- Job: joins the upper-arm tube of a robot arm to a joint housing, one at each end; 3,000 a year.
- Datum: the housing's end face, z = 0, with z toward the tube.
- Housing: 116 mm across, with a recess 112 mm wide and 6 mm deep. Ten M4 threads in its floor on a 101 mm circle, at 30° spacing with 0° and 180° empty. Each thread has a boss 7 mm wide; between the bosses the floor is only a ledge, 0.7 mm wide. The recess floor must set the height.
- A radial M3 screw comes through the recess wall at 0°, z = −3.2, and fixes the angle.
- Tube: 86 mm outside, end bored to 77 mm over 21 mm. Its end face sits at z = 6.5 and has a hole for half of a 2 mm pin, 8 mm long, at radius 41, 0°.
- Wires pass through the middle; leave 60 mm open.
- Load: 150 N m, as bending or torsion.
- Indoor workshop, IP54. A key must reach the screws with the tube in place.

The flange has to carry 150 N m from a tube into ten screws and set the tube square. It is all round seats, so I turn it from thick 6061-T6 tube and drill it.

A 111.88 mm spigot enters the recess and bears on its floor. The outer shoulder stands 0.2 mm off the housing's face, so only one face sets the height. The M4 heads sit on a flat at z = 4, outside a 91 mm collar, which leaves an 8 mm washer 1 mm of room and keeps the heads clear of the tube.

The tube is bonded on a 76.76 mm spigot, 20 mm long, with 0.12 mm of glue all round. In bending the glue sees about 150,000 / (π × 38.4² × 20) = 1.6 MPa. A 2 mm hole, 4 mm deep, holds the pin by a press fit, and an M3 thread in the rim takes the alignment screw. The 70 mm bore lets the wires through.

Metal on metal alone would miss IP54 at the seam to the housing: splashes could creep through the 0.2 mm gap and the 0.06 mm round the spigot, and between the bosses the spigot meets only 0.14 mm of the ledge. So a 0.5 mm bead of neutral-curing silicone sealant, which doesn't corrode the aluminium, goes round the corner of the recess just before the flange is put in. The spigot's 0.5 mm chamfer and the gap above it leave room there for the bead's 0.2 mm², behind the alignment screw too, and the M4 screws, tightened while it is wet, still pull metal onto metal. Their holes lie inside the bead, and the clamped washers shut them.

The part in build123d (millimetres):

```python
"""Tube flange."""

import math
from functools import cache
from build123d import *

WRIST_STEP = 94.65
PITCH = {2: 0.4, 3: 0.5, 4: 0.7, 6: 1, 8: 1.25}  # ISO 261 coarse threads
CLEAR = {2: 2.4, 3: 3.4, 4: 4.5, 6: 6.6, 8: 8.5}  # clearance holes
LEAD_IN = 0.5  # chamfer of bores and spigots
EDGE = 0.3  # broken edge
SLIP = 0.04
RECESS, RECESS_PLAY = 6, 0.12  # depth of the recess that takes a flange's spigot, and its play on the diameter
SEAM_RELIEF = 0.2  # a flange bears only on the recess's floor, under its screws; its shoulder stands this far off the rim
ALIGN_Z = 3.2
ALIGN_THREAD = 5.5
RING_LIP = 1.6
RING_LEDGE = 0.8
LAND = 1  # between the front bearing and its seal
STAR_Z = 5.4
STAR_T = 1
SHIM_T = 1
LINING_T = 0.5
BOARD_POST = 10
PLATE_POST = 15
BOARD_T = 1.6
DISC_Z, DISC_T = 5, 0.5  # code disc above the board
MAGNET_T = 2
MAGNET_GAP = 0.4
HEAD_T = 2.5


class Large:
    """Sizes of the base, shoulder and elbow joints. Their heights count from the middle of the joint; the flange's own count from the housing's end face."""

    name = "Large"
    r, out, port = 58, 65.35, 70.5  # barrel and port radius; output seam and port seam from the origin
    rim, gap = 2.5, 4  # bright rim of the output flange; spanner gap under the flat ring
    bend = 58.85  # barrel and port flow together as two pipe bends of this radius
    mouth_z, slant = 38, 22  # the slanted rim under the cap
    cap_top, cap_dome, cap_edge, cap_r = 66.5, 700, 11, 57.8
    cap_tip, cap_taper, cap_lean = 6, 3, 2  # the crown falls toward the deep side and the wall leans away from it
    panels, notch = [], 12  # the screws' pockets run out through the cap's edge
    spigot_r, hub_r, head_sink_d = 56, 45, 8  # output flange, and its counterbores for the spline screws
    screw, screw_r, screw_places, screw_l = 4, 50.5, 12, 16  # coupling: the two places in line with the barrel stay empty
    screw_af, screw_head, washer_d, washer_t = 7, 2.8, 8, 0.8
    keyhole_d, twist, outlet_d, outlet_r = 8.8, 9, 4, 31  # the grease channel's outlet lies inside the O-ring
    port_room_r, port_room_x, boss_r = 55.3, 20, 3.5
    # strain wave set, size 25
    gear_r, gear_z, brim_t, race_h, race_r = 55, -22, 3.3, 18.7, 44
    spline_r, spline_z, spline_h, teeth_r = 42.5, -56, 10, 31.5
    gear_screws, gear_screw_r, gear_screw_l = 12, 51, 30
    spline_screws, spline_screw_r, spline_screw_l, web_t = 16, 38.5, 30, 11
    brim_ring, spline_ring = (92, 1.5), (68, 1)  # O-rings, bore and cord, inside both screw circles
    # frameless motor 85 x 13
    stator_r, stack_z, stack_h, winding_h, stator_bore_r, stator_rim, rotor_bore_r = 42.5, -6, 13, 5.5, 31.5, 2.2, 25.5
    # shaft, bearings 6805, lip seals and cable tube
    bore_d, nose_d, cam_d, track_d, journal_d, shoulder_d, brake_d, tube_d = 13, 20, 22, 24, 25, 28, 20, 12
    bearing, bearing_d, bearing_w, inner_ring_d, land_d = "6805", 37, 7, 28.8, 30
    seal_d, nose_seal_d, seal_w = 32, 26, 4
    preload, preload_newtons = (36.6, 31, 0.4, 1.7), 50  # wave washers: outside, inside, sheet, fitted height; force of each
    # The star slips at 2 N m (1.5 to 2.6 over the tolerances): the loaded shoulder asks 1.05 at most, and the gear bears 2.8 for a moment.
    clutch, clutch_newtons, clutch_washers = (28, 20.3, 0.3, 1.2), 70, 3  # each is pressed in by 1 mm
    shim_d, flat = 28, 1
    clip_t, clip_groove_d, clip_lug, clip_back = 1.2, 19, 4, 2.6  # DIN 471
    # inside of the housing
    boss_z, web_z, floor_z, wall_r = -29.5, -17.5, -15, 53.4
    ribs = [way * (52.5 + 15 * k) for way in (1, -1) for k in (0, 1, 2, 3, 4, 5, 8)]
    carrier_z, carrier_t, carrier_r, carrier_x, carrier_y, carrier_lip = 17, 5, 53, 47, 45.5, 1.5
    carrier_screws, carrier_screw_r, tie_y = (30, 150, 210, 330), 49.5, 19
    posts, post_r, cap_posts, cap_post = (50, 130, 230, 310), 48, (50, 310), 10
    pin_angle, pin_r, arm_w, arm_blend = 150, 38, 13, 10  # the star's arms taper from this width on the axis
    sinks = (0, 180)
    board_r, board_x, board_y, board_hole_r = 52.5, 45.5, 41.5, 14.5
    disc_r, disc_lines, reader_angle = 25, 1024, 180
    magnet_r, magnet_bore_r, head_angle = 19.5, 10, 240
    relief = (10, 9, 13, 4.8, 3)  # strain relief: hole, across its flats, head, head's height, bundle
    sight_d, key_angle = 14, 255  # sight hole over the encoders; where a key reaches the hubs
    # The two power sockets have one row and two, so that their leads can't be swapped round the fuse.
    sockets = {"port power": ("Nano4 row", 38, 13, 180), "tube power": ("Nano4", 38, -12.5, 180), "port bus": ("PH2", 37, 23, 90), "tube bus": ("GH2", 37, -23, 90),
               "motor": ("MR30", 38, 0, 90), "encoder": ("SH4", -40, -23, 60)}
    # wiring: how far the wires pass the board's flat, where the link wires do, and free lengths
    lead_gap, fork_y, motor_wire, motor_lead, encoder_lead, tie_lead, port_leads, tube_leads = 4, 10, "AWG16 PTFE", (25, 44), 35, 23, (44, 28), (53, 60)
    # The gear is rated for its life at 2000 rpm, and may average 108 N m. Lifting the level arm with its payload asks 106 N m and 11 A,
    # which leads, plug and bridge bear without end; holding it asks 1.05 N m of the motor at most. At 11 A the gap pads take 7 of the board's 9 W:
    # with 60 C in the joint the switches reach 94 C, the bus plugs and the cans 82 C, and the thermistor beside the switches reads 78 C.
    rated, peak, motor_torque, phase_amps, fuse_amps = 67, 150, 1.4, 11, 8


class Small:
    """The three wrist joints; the names mean what they do in Large."""

    name = "Small"
    r, out = 37.5, 48.4
    port = WRIST_STEP - out
    rim, gap = 2, 4.5
    bend = 39.5
    mouth_z, slant = 26.5, 20
    cap_top, cap_dome, cap_edge, cap_r = 56.5, 400, 8, 37.7
    cap_tip, cap_taper, cap_lean = 0, 1.5, 0
    panels, notch = [(140, 14, 43), (180, 9, 50)], 0  # raised panels on the cap's deep side: angle, width, top
    spigot_r, hub_r, head_sink_d = 35.7, 27, 6.5
    screw, screw_r, screw_places, screw_l = 3, 31, 10, 14
    screw_af, screw_head, washer_d, washer_t = 5.5, 2, 6, 0.5
    keyhole_d, twist, outlet_d, outlet_r = 7, 12, 3, 16
    port_room_r, port_room_x, boss_r = 33.8, 20, 3.2
    # strain wave set, size 14
    gear_r, gear_z, brim_t, race_h, race_r = 35, -17.5, 2.4, 14.1, 26.5
    spline_r, spline_z, spline_h, teeth_r = 25, -41, 6, 18
    gear_screws, gear_screw_r, gear_screw_l = 8, 32, 25
    spline_screws, spline_screw_r, spline_screw_l, web_t = 8, 22, 20, 10
    brim_ring, spline_ring = (57, 1), (36.8, 0.8)
    # frameless motor 50 x 14
    stator_r, stack_z, stack_h, winding_h, stator_bore_r, stator_rim, rotor_bore_r = 25, -9.5, 14, 4, 17.5, 1.6, 13
    # shaft, bearings 6803, lip seals and cable tube
    bore_d, nose_d, cam_d, track_d, journal_d, shoulder_d, brake_d, tube_d = 11.2, 14, 14.5, 16, 17, 19.4, 15, 10
    bearing, bearing_d, bearing_w, inner_ring_d, land_d = "6803", 26, 5, 19.9, 21
    seal_d, nose_seal_d, seal_w = 24, 20, 3
    preload, preload_newtons = (25.6, 21.4, 0.3, 1.4), 40
    clutch, clutch_newtons, clutch_washers = (22, 15.2, 0.25, 1), 45, 1
    shim_d, flat = 21, 0.6
    clip_t, clip_groove_d, clip_lug, clip_back = 1, 14.3, 3.6, 2.2
    # inside of the housing
    boss_z, web_z, floor_z, wall_r = -25, -14.5, -11.5, 34
    ribs = [90, 180, 270]
    carrier_z, carrier_t, carrier_r, carrier_x, carrier_y, carrier_lip = 11, 4.5, 33.6, 28, 32, 1.2
    carrier_screws, carrier_screw_r, tie_y = (45, 135, 225, 315), 30.5, 15.5
    posts, post_r, cap_posts, cap_post = (60, 180, 300), 30, (60, 180, 300), 6
    pin_angle, pin_r, arm_w, arm_blend = 225, 20.5, 7, 5
    sinks = ()
    board_r, board_x, board_y, board_hole_r = 33.8, 29.5, 33, 12
    disc_r, disc_lines, reader_angle = 15, 580, 115
    magnet_r, magnet_bore_r, head_angle = 14.5, 6.5, 280
    relief = (8, 7.3, 11, 3.6, 2)
    sight_d, key_angle = 10, 195
    sockets = {"port power": ("Nano4", 21.5, 11.2, 180), "tube power": ("Nano2", 24.5, -11.5, 0), "port bus": ("PH2", 20.5, 18.8, 0), "tube bus": ("GH2", 17.2, -12.5, 90),
               "motor": ("VH3", 21.5, 0, 90), "encoder": ("SH4", 0, -29, 0)}
    lead_gap, fork_y, motor_wire, motor_lead, encoder_lead, tie_lead, port_leads, tube_leads = 2.9, 7, "AWG22 silicone", (23, 39), 18, 23, (32, 26), (38, 36)
    # The gear may average 11 N m, which is 5 kg at 85 from the tool face; the payload falls as it lies further out.
    rated, peak, motor_torque, phase_amps, fuse_amps = 7.8, 28, 0.42, 2.2, 2


for j in (Large, Small):  # heights that follow from the sizes above
    j.end_z = -j.out + j.rim + j.gap
    j.well_z = j.rim - j.washer_t  # the coupling screws' washers lie sunk in the flange, so a spanner has the whole gap
    j.slide_h = j.washer_t + j.gap - RING_LIP - RING_LEDGE
    j.race_z = j.gear_z - j.brim_t - j.race_h
    j.seat_z = j.spline_z + j.out  # the circular spline's seat, from the output seam
    j.cam_z, j.cam_top = j.spline_z + 1, j.spline_z + j.spline_h + 3
    j.front_z = j.boss_z + j.seal_w + LAND
    j.deck_z = j.carrier_z + j.carrier_t
    j.rear_z = j.deck_z - j.carrier_lip - j.preload[3] - j.bearing_w
    j.clutch_z = j.deck_z + STAR_Z - LINING_T - SHIM_T
    j.clip_z = j.deck_z + STAR_Z + STAR_T + LINING_T + 2 * SHIM_T + j.clutch[3] + (j.clutch_washers - 1) * j.clutch[2]
    j.board_z = j.deck_z + BOARD_POST
    j.board_top = j.board_z + BOARD_T
    j.disc_z = j.board_top + DISC_Z
    j.shaft_top = j.disc_z + DISC_T
    j.plate_z = j.board_top + PLATE_POST
    j.magnet_z = j.plate_z - HEAD_T - MAGNET_GAP - MAGNET_T
    j.tube_z = j.spline_z - j.web_t + 1
    j.bush_z = -j.out - RECESS
    j.tube_l = j.magnet_z + MAGNET_T - j.tube_z
    j.ground_d = j.tube_d - SLIP  # the cable tube is ground under the steady bush's bore, so that it runs free, warm too
    j.screw_angles = [360 * k / j.screw_places for k in range(j.screw_places) if k % (j.screw_places // 2)]
    j.gear_angles, j.spline_angles = ([360 * (k + 0.5) / count for k in range(count)] for count in (j.gear_screws, j.spline_screws))
    j.shank_l = j.screw_l - j.washer_t  # below the captive washer
    j.thread_l = j.shank_l - RECESS - j.well_z + 1.5 * PITCH[j.screw] + 0.1
UPPER_R, UPPER_BORE_R, TUBE_FLANGE_T, TUBE_COLLAR = 43, 38, 4, 2.5
TUBE_LAP, LAP_CUT, GLUE_LINE = 20, 0.5, 0.12  # each tube end is bored true over this lap, bonded on a spigot and butted against a shoulder
UPPER_START = TUBE_FLANGE_T + TUBE_COLLAR
TUBE_PIN_D, TUBE_PIN_L, TUBE_PIN_R = 2, 8, 41  # in the upper tube's end faces
DOWN = (Align.CENTER, Align.CENTER, Align.MAX)


def around(r, angles, z=0):
    return [Rot(0, 0, a) * Pos(r, 0, z) for a in angles]


def chamfered(profile):
    """The corners of a turned profile; a third number at a corner is its chamfer."""
    points = []
    for k, corner in enumerate(profile):
        if len(corner) == 2:
            points.append(corner)
            continue
        for other in (profile[k - 1], profile[(k + 1) % len(profile)]):
            share = corner[2] / math.dist(corner[:2], other[:2])
            points.append(tuple(c + (o - c) * share for c, o in zip(corner[:2], other)))
    return points


def half_section(profile, rounds=(), radius=1):
    """The sketch of a profile of (radius, z), to revolve about z."""
    with BuildSketch(Plane.XZ) as sketch:
        Polygon(*chamfered(profile), align=None)
        if rounds:
            fillet([sketch.vertices().sort_by_distance((*p, 0))[0] for p in rounds], radius)
    return sketch.sketch


def drill_depth(d, thread):
    return thread + 2.5 * PITCH[d]


def tapped_hole(d, thread):
    """A blind tapped hole, down from the current locations."""
    Cylinder(d / 2, thread, align=DOWN, mode=Mode.SUBTRACT)
    Cylinder((d - PITCH[d]) / 2, drill_depth(d, thread), align=DOWN, mode=Mode.SUBTRACT)


def radial(r, z, angle=0):
    """A place on a round wall, with z pointing outward."""
    return Rot(0, 0, angle) * Pos(r, 0, z) * Rot(0, 90, 0)


def coupling_spigot(j):
    """The chamfer at its foot leaves room for the bead of sealant in the recess's corner."""
    return [(j.spigot_r - RECESS_PLAY / 2, -RECESS, LEAD_IN), (j.spigot_r - RECESS_PLAY / 2, SEAM_RELIEF), (j.r, SEAM_RELIEF, EDGE)]


def alignment_thread(j):
    with Locations(radial(j.spigot_r, -ALIGN_Z)):
        tapped_hole(3, ALIGN_THREAD)


def tube_flange_profile():
    lap, bore, top, collar = UPPER_BORE_R + LAP_CUT - GLUE_LINE, UPPER_BORE_R - 3, UPPER_START + TUBE_LAP, UPPER_R + TUBE_COLLAR
    return [(bore, -RECESS, 1), *coupling_spigot(Large), (Large.r, TUBE_FLANGE_T, 1), (collar, TUBE_FLANGE_T), (collar, UPPER_START, 1.5),
            (lap, UPPER_START), (lap, top, 1), (bore, top, LEAD_IN)]


FLANGE_PIN = Pos(TUBE_PIN_R, 0, UPPER_START)


@cache
def make_tube_flange():
    with BuildPart() as flange:
        revolve(half_section(tube_flange_profile()), Axis.Z)
        with Locations(*around(Large.screw_r, Large.screw_angles)):
            Hole(CLEAR[Large.screw] / 2)
        alignment_thread(Large)
        with Locations(FLANGE_PIN):
            Hole(TUBE_PIN_D / 2, TUBE_PIN_L / 2)
    return flange.part


result = make_tube_flange()
```
